Please design the piece that a finger touches to switch the toy on. Depths count inward from the outer face of the cover plate.

The plate is 1.4 mm thick and has a round hole of 6.3 mm. Behind it is a small switch on a board. Its button is 3.5 mm across, with its top at a depth of 2.3 mm, and the switch's body starts at 5.8 mm. It clicks at 1.6 N after 0.25 mm.

The key should be found by touch, but a child's hard push must not crush the switch, and fingernails must not pull the key out. It may not hold the switch down when tolerances add up. It goes on before the plate does. 50,000 a year.

A soft key protects the switch by giving way, so this one is compression moulded in silicone. It stands 0.8 mm proud of the plate. Pressed hard, it squashes flush and the plate takes the finger.

It is 5.6 mm across, which leaves 0.35 mm all round in the hole. A flange of 7.6 mm behind the plate overlaps the hole by 0.65 mm and keeps the key captive. Between flange and plate is another 0.35 mm; without it, a cover that sits slightly deep would press the key and hold the switch down.

The cap grips the button itself: a socket of 3.1 mm is stretched over the 3.5 mm button for 2 mm, with a small chamfer to start it. So it stays in place while the plate is fitted. Its lower end stops 1.5 mm short of the switch's body.

CAD program (build123d, mm):

```python
"""Key cap. Silicone, stretched over the button; z = 0 is its flange's face. A hard press squashes it flush, and the plate takes the finger."""

from build123d import *

PORT_WALL = 1.4
USB_L = 9.3
KEY_D = 5.6
KEY_FLANGE = 7.6
KEY_PROUD = 0.8
KEY_PLAY, KEY_GRIP, KEY_TIGHT = 0.35, 2, 0.4  # round the cap and before its flange; its hold on the button
SWITCH_H = 7
BUTTON_D = 3.5
UP = (Align.CENTER, Align.CENTER, Align.MIN)
DOWN = (Align.CENTER, Align.CENTER, Align.MAX)

button = SWITCH_H - USB_L + PORT_WALL + KEY_PLAY
with BuildPart() as cap:
    Cylinder(KEY_D / 2, KEY_PLAY + PORT_WALL + KEY_PROUD, align=UP)
    fillet(cap.edges().group_by(Axis.Z)[-1], 0.6)
    Cylinder(KEY_FLANGE / 2, 1, align=DOWN)
    Cylinder(KEY_D / 2, KEY_GRIP - button, align=DOWN)
    with Locations((0, 0, button)):
        Cylinder((BUTTON_D - KEY_TIGHT) / 2, KEY_GRIP, align=DOWN, mode=Mode.SUBTRACT)
    chamfer(cap.faces().sort_by(Axis.Z)[0].inner_wires().edges(), 0.3)

result = cap.part
```
